Two limit switches sense when a robot's sliding cover is pushed sideways at the tail. They need a shelf that reaches back from a cross tube. Datum: the tube's rear face and the robot's centre line.

- Tube: 40 × 40, outer corner radius 4.
- Switches: M18 × 1 bodies, 68 long, upright, 180 behind the face and 40 either side of the line, their noses 52 above the tube's top, each with a thin nut 24 across flats. A plunger presses down with 5 N. The trip point should not sink by more than 0.2 mm.
- A 6.5 mm cable hangs down from the cover on the centre line, 60 behind the face at rest. It travels with the cover: 50 back, 20 forward, 15 to each side. It must never rub on an edge.

100 a year.

The cable's path lies right between the tube and the switches, so the shelf needs a window. The path covers 70 × 30 mm. I add 16 all round, which makes 102 × 62 with 16 mm corner radii, centred 75 behind the tube's face.

The shelf is a flat 6 mm stainless 304 plate, laser-cut, 112 wide and 198 long. That leaves a 25 mm web on each side of the window and 7 mm of metal outside each switch. The two holes are drilled and tapped M18 × 1, so the switches can be screwed to height and locked by their nuts.

Stiffness matters more than strength. Two plungers press with 10 N at 180 mm; with only the two webs counted, the end sinks about 0.1 mm. The plate is welded with its top 4 mm below the tube's, where the corner radius ends and the face is flat.

The model, in FreeCAD:

```python
"""Tail switch plate. It reaches back from the cross tube (the rear bearer); the cable (the mast's lead) hangs through its window.
The origin is midway between the switches, on the plate's underside; +y points back, and the tube's rear face is at y = -180."""

import math
import FreeCAD as App
import Part
from FreeCAD import Vector

SWITCH_D = 18
EYE_REAR = 160
TUBE = 40
GIVE_BACK, GIVE_FORWARD, GIVE_ASIDE = 50, 20, 15
SLOT_Y = (GIVE_BACK - GIVE_FORWARD) / 2
SWITCH_CAM_D = 80
TAIL_CAM_Y = 360  # from the robot's middle back to the cam under the cover, which presses a switch when it is pushed aside
SWITCH_PLATE_W = 112
SWITCH_PLATE_T = 6
LEAD_ROOM = 16  # in the tail's switch plate, round the path of the mast's lead
MAST_Y = 240


def polar(r, angle):
    return r * math.cos(math.radians(angle)), r * math.sin(math.radians(angle))


def bolt_circle(d, count, start=0):
    return [polar(d / 2, start + k * 360 / count) for k in range(count)]


def upright_edges(shape):
    return [e for e in shape.Edges if e.BoundBox.ZLength > SWITCH_PLATE_T / 2]


def switch_places():
    """Each stands across the cam from the side that it guards: right, rear, left, front."""
    return bolt_circle(SWITCH_CAM_D, 4, 180)


def tail_switch_places():
    """The tail's cam has the two side switches only."""
    return switch_places()[::2]


root = EYE_REAR + TUBE / 2 - TAIL_CAM_Y
shelf = Part.makeBox(SWITCH_PLATE_W, SWITCH_D - root, SWITCH_PLATE_T, Vector(-SWITCH_PLATE_W / 2, root, 0))
shelf = shelf.makeFillet(10, [e for e in upright_edges(shelf) if e.CenterOfMass.y > 0])

window_w = 2 * (GIVE_ASIDE + LEAD_ROOM)
window_l = GIVE_BACK + GIVE_FORWARD + 2 * LEAD_ROOM
window_y = MAST_Y + SLOT_Y - TAIL_CAM_Y
window = Part.makeBox(window_w, window_l, SWITCH_PLATE_T + 2, Vector(-window_w / 2, window_y - window_l / 2, -1))
window = window.makeFillet(LEAD_ROOM, upright_edges(window))

holes = [Part.makeCylinder(SWITCH_D / 2, SWITCH_PLATE_T + 2, Vector(x, y, -1)) for x, y in tail_switch_places()]

result = shelf.cut([window] + holes)
Part.show(result)
```
